Mounted on a gear reducer's output, this part swings a pin through about 140 degrees to raise a 600 kg rack. The output flange has a 32 mm pilot standing 4.5 mm proud and six M8 threads on a 48 mm circle; the pin's axis is 31 mm from the flange's, its 14 mm seat is 18.5 mm long with a locking groove 9.5 mm from the shoulder, and a 12 mm thick rod on it runs with its middle 7 mm beyond the shoulder. The rod pushes with up to 7.7 kN and loads the crank with up to 206 Nm, and the reducer's bearings allow 10 kN at no more than 30 mm from the flange. 800 a year are required.

The reducer wants the rod close to its flange. A crank 20 mm thick puts the rod's middle at 27 mm and still holds the pin over its full 18.5 mm. I laser-cut it from 25 mm C45 plate and face both sides, because one face grips the flange and the other places the rod.

A recess 32 mm wide and 6 mm deep centres it on the pilot. The pin's hole spans 24 to 38 mm from the axis and takes the place of one M8 screw, so five remain. They must hold 206/0.024 = 8.6 kN by friction, or 1.7 kN each, which tightened M8 screws do. The pilot takes the rod's thrust. The rod passes only 1 mm above the face, so the screw heads sit in counterbores 9 mm deep.

The outline tapers from a 35 mm radius at the hub to 18 mm round the pin. An M6 set screw from the tip locks the pin in its groove.

The model, in CadQuery:

```python
"""Crank. It sits on the pilot of the reducer's flange, which leaves the rod 27 from that face."""

import math
import cadquery as cq

HUB_PILOT = 32
HUB_PCD = 48
LEVER_T = 19
LEVER_EYE = 18
PIN_SEAT = 14
THROW = 31
CRANK_T = 20
CRANK_HUB = 35
CRANK_PILOT = 6
CRANK_SINK = (14, 9)
CLEAR = {3: 3.4, 4: 4.5, 5: 5.5, 6: 6.6, 8: 9, 10: 11}


def sin(a):
    return math.sin(math.radians(a))


def cos(a):
    return math.cos(math.radians(a))


def polar(r, a, c=(0, 0)):
    return (c[0] + r * cos(a), c[1] + r * sin(a))


def bearing(a, b):
    return math.degrees(math.atan2(b[1] - a[1], b[0] - a[0]))


def circle_of(d, count, start=0, c=(0, 0)):
    return [polar(d / 2, start + 360 * k / count, c) for k in range(count)]


def arm(a, ra, b, rb):
    """The outline round two eyes."""
    way = bearing(a, b)
    spread = math.degrees(math.acos((ra - rb) / math.dist(a, b)))
    return (
        cq.Workplane("XY")
        .moveTo(*polar(ra, way - spread, a))
        .lineTo(*polar(rb, way - spread, b))
        .threePointArc(polar(rb, way, b), polar(rb, way + spread, b))
        .lineTo(*polar(ra, way + spread, a))
        .threePointArc(polar(ra, way + 180, a), polar(ra, way - spread, a))
        .close()
    )


CRANK_LOCK = (-THROW - LEVER_EYE, 0, CRANK_T - LEVER_T / 2)
PIN_MOUTH = 0.3
FLANGE_TAPS = circle_of(HUB_PCD, 6)
CRANK_SCREWS = [p for p in FLANGE_TAPS if p[0] > 1 - HUB_PCD / 2]


def crank_outline():
    return arm((0, 0), CRANK_HUB, (-THROW, 0), LEVER_EYE)


top = cq.Workplane("XY", origin=(0, 0, CRANK_T))
pilot = cq.Workplane("XY").circle(HUB_PILOT / 2).extrude(CRANK_PILOT)
lock = cq.Workplane("YZ", origin=CRANK_LOCK).circle(6 / 2).extrude(LEVER_EYE)

crank = (
    crank_outline()
    .extrude(CRANK_T)
    .cut(pilot)
    .faces("<Z")
    .edges(cq.selectors.NearestToPointSelector((0, 0, 0)))
    .chamfer(0.5)
)
crank = (
    crank.copyWorkplane(top)
    .pushPoints(CRANK_SCREWS)
    .cboreHole(CLEAR[8], *CRANK_SINK)
)
crank = (
    crank.copyWorkplane(top)
    .pushPoints([(-THROW, 0)])
    .hole(PIN_SEAT)
    .faces(">Z")
    .edges(cq.selectors.NearestToPointSelector((-THROW, 0, CRANK_T)))
    .chamfer(PIN_MOUTH)
    .cut(lock)
)

result = crank
```
